- Carries two live charging contacts in the tail of a warehouse robot: 50 V, 30 A.
- Datum: the point midway between the contacts, on the front face.
- The contacts stand 17 mm either side, with M6 stems and 24 mm heads in front. Cable lugs and nuts go on behind.
- A steel bracket behind is 76 mm wide and 3 thick, and ends 30 mm below the datum. It has two 5.5 mm holes, 25 either side and 40 below. M5 x 14 screws come through it from behind.
- A window frame, 5 mm in front, has an opening of 109 x 37 mm centred on the datum; nothing else should show through it.
- The charger's sprung pins press on the contacts at every docking.
- 1,500 a year.

It must insulate, hold steady and close the window, and a plain plate does all three. The block is cut from 12 mm FR4 glass-epoxy sheet, rated UL 94 V-0, and needs no mould. Acetal also insulates, takes threads and comes as sheet, and it is easier to cut. But acetal burns readily (UL 94 HB), and a worn or dirty contact at 30 A can get hot enough to melt it and set it alight. FR4 doesn't melt, and it stops burning soon after the flame is gone. The M5 threads run square through its glass layers, so the screws don't split them apart. The glass soon blunts steel cutters, so the block is cut with carbide, and the dust is drawn off.

The screws reach 11 mm past the bracket. At 12 mm thick, the block gives them their full thread and still keeps metal tips off the live front.

The plate is 120 x 76 mm with R6 corners. It stands 5.5 mm past the opening at each side and 7.5 mm above it, so from straight behind only the block and its contacts show. Below, it runs down to 50 mm under the datum to take the two M5 threads.

Two 6.6 mm holes pass the M6 stems. They lie 30 mm above the bracket's edge, so nuts and lugs have air round them and stay away from the steel.

The model, in CadQuery:

```python
"""Charge block, cut from 12 mm FR4 sheet, UL 94 V-0. Its back face lies on z = 0, z points to the front and y up; the datum between the contacts is at (0, 92, 12)."""

import cadquery as cq

CLEARANCE = {3: 3.4, 4: 4.5, 5: 5.5, 6: 6.6, 8: 9, 10: 11}
SIDES = (1, -1)
WINDOW_Z = 128
PAD_Z = 36
STAND_HOLES = [(-25, 52), (25, 52)]
CHARGE_BLOCK = (120, 76, 12)
CONTACT_X = 17

length, height, t = CHARGE_BLOCK
block = (
    cq.Workplane("XY")
    .box(length, height, t, centered=(True, True, False))
    .edges("|Z")
    .fillet(6)
    .translate((0, WINDOW_Z - PAD_Z - 12, 0))
    .faces(">Z")
    .workplane(origin=(0, 0, t))
    .pushPoints([(s * CONTACT_X, WINDOW_Z - PAD_Z) for s in SIDES])
    .hole(CLEARANCE[6])
    .faces(">Z")
    .workplane(origin=(0, 0, t))
    .pushPoints(STAND_HOLES)
    .hole(5)
)

result = block
```
